This is the body of a dust-tight switch cabinet in a cart's side: its back, top and bottom. Other parts close the ends and front. Datum: middle of the back's rear face, x forward, y up, z outward.

- Recess: x = -530 to 505, y = -350 to 270, z up to 350.
- Two rails behind the back take M10 bolts at x = -270 and 410, y = -90 and 180. The filled cabinet weighs about 90 kg.
- A door frame, 970 × 490, is welded on at the front.
- The rear end is closed by a bent plate that dodges a wheel. Its inner face runs through (x, z) = (-400, 0), (-400, 25), (-482, 107) and on outward at x = -482.
- Switchgear stands up to 138 mm off the back. Fittings reach 80 mm in behind the door, whose face is 18 mm in front of the shell, and their cables need 90 mm between.
- Cables up to 26 mm thick enter low through the back, by a sealed strip of 720 × 80 with eight M5 screws, 220 apart in two rows 60 apart.

12 a year.

Back, top and bottom come from one 3 mm DC01 blank with two bends. That leaves no seam along the long edges, where dust and water would find a way in, and the sheet welds and paints well.

The depth adds up: 138 mm of switchgear, 90 for cables and 80 of fittings make 308, less the 18 mm to the door's face. I make it 300 mm, so about 100 is left for cables. The height is 490 mm, to suit the frame.

At the rear end the blank is cut to the closing plate's inner face. The back stops at x = -400, and top and bottom have a bevelled corner. The plate then welds against the edges from outside.

A slot of 680 × 36 mm, centred at x = 65, y = -195, passes the cables, with eight 5.5 mm holes for the strip. One slot lets cables come in any order. Four 11 mm holes match the rails.

The part in FreeCAD (millimetres):

```python
"""Cabinet shell."""

import FreeCAD as App
import Part
from FreeCAD import Vector

CABINET_W = 970
CABINET_H = 490
CABINET_D = 300
CABINET_T = 3
CABINET_R = 3
BEVEL, BEVEL_FOOT = 82, 25  # the rear inner corner is cut off, clear of the wheel behind it
RAIL_YS = (-90, 180)
CABINET_BOLT_XS = (-270, 410)
ENTRY_X = 65
ENTRY_Y = -195
ENTRY_W = 680
ENTRY_SLOT = 36
ENTRY_SCREW_XS, ENTRY_SCREW_Y = (-330, -110, 110, 330), 30
THROUGH = {3: 3.2, 5: 5.5, 6: 6.6, 8: 9, 10: 11, 12: 13.5, 16: 17.5, 20: 22, 24: 26}


def trough(length, width, z, radius):
    """A block standing on height z, with its two long bottom edges rounded."""
    block = Part.makeBox(length, width, CABINET_D, Vector(-length / 2, -width / 2, z))
    edges = [e for e in block.Edges
             if abs(e.CenterOfMass.x) < 0.1 and abs(e.CenterOfMass.z - z) < 0.1]
    return block.makeFillet(radius, edges)


CABINET_BOLTS = [(x, y) for x in CABINET_BOLT_XS for y in RAIL_YS]
ENTRY_SCREWS = [(ENTRY_X + x, ENTRY_Y + y) for x in ENTRY_SCREW_XS for y in (-ENTRY_SCREW_Y, ENTRY_SCREW_Y)]
BEVEL_X = CABINET_T - CABINET_W / 2
BEVEL_EDGE = [(BEVEL_X + BEVEL, 0), (BEVEL_X + BEVEL, BEVEL_FOOT), (BEVEL_X, BEVEL_FOOT + BEVEL), (BEVEL_X, CABINET_D)]

outside = trough(CABINET_W, CABINET_H, 0, CABINET_R + CABINET_T)
inside = trough(2 * CABINET_W, CABINET_H - 2 * CABINET_T, CABINET_T, CABINET_R)
shell = outside.cut(inside)

outline = BEVEL_EDGE + [(-CABINET_W, CABINET_D), (-CABINET_W, 0)]
points = [Vector(x, -CABINET_H, z) for x, z in outline]
corner = Part.Face(Part.makePolygon(points + points[:1])).extrude(Vector(0, 2 * CABINET_H, 0))
for z, radius in ((BEVEL_FOOT, CABINET_R + CABINET_T), (BEVEL_FOOT + BEVEL, CABINET_R)):
    edges = [e for e in corner.Edges
             if abs(e.CenterOfMass.y) < 0.1 and abs(e.CenterOfMass.z - z) < 0.1]
    corner = corner.makeFillet(radius, edges)
shell = shell.cut(corner)

entry = Part.makeBox(ENTRY_W, ENTRY_SLOT, CABINET_T,
                     Vector(ENTRY_X - ENTRY_W / 2, ENTRY_Y - ENTRY_SLOT / 2, 0))
entry = entry.makeFillet(5, [e for e in entry.Edges if abs(e.CenterOfMass.z - CABINET_T / 2) < 0.1])
shell = shell.cut(entry)

for x, y in CABINET_BOLTS:
    shell = shell.cut(Part.makeCylinder(THROUGH[10] / 2, CABINET_T, Vector(x, y, 0)))
for x, y in ENTRY_SCREWS:
    shell = shell.cut(Part.makeCylinder(THROUGH[5] / 2, CABINET_T, Vector(x, y, 0)))

result = shell.removeSplitter()
Part.show(result)
```
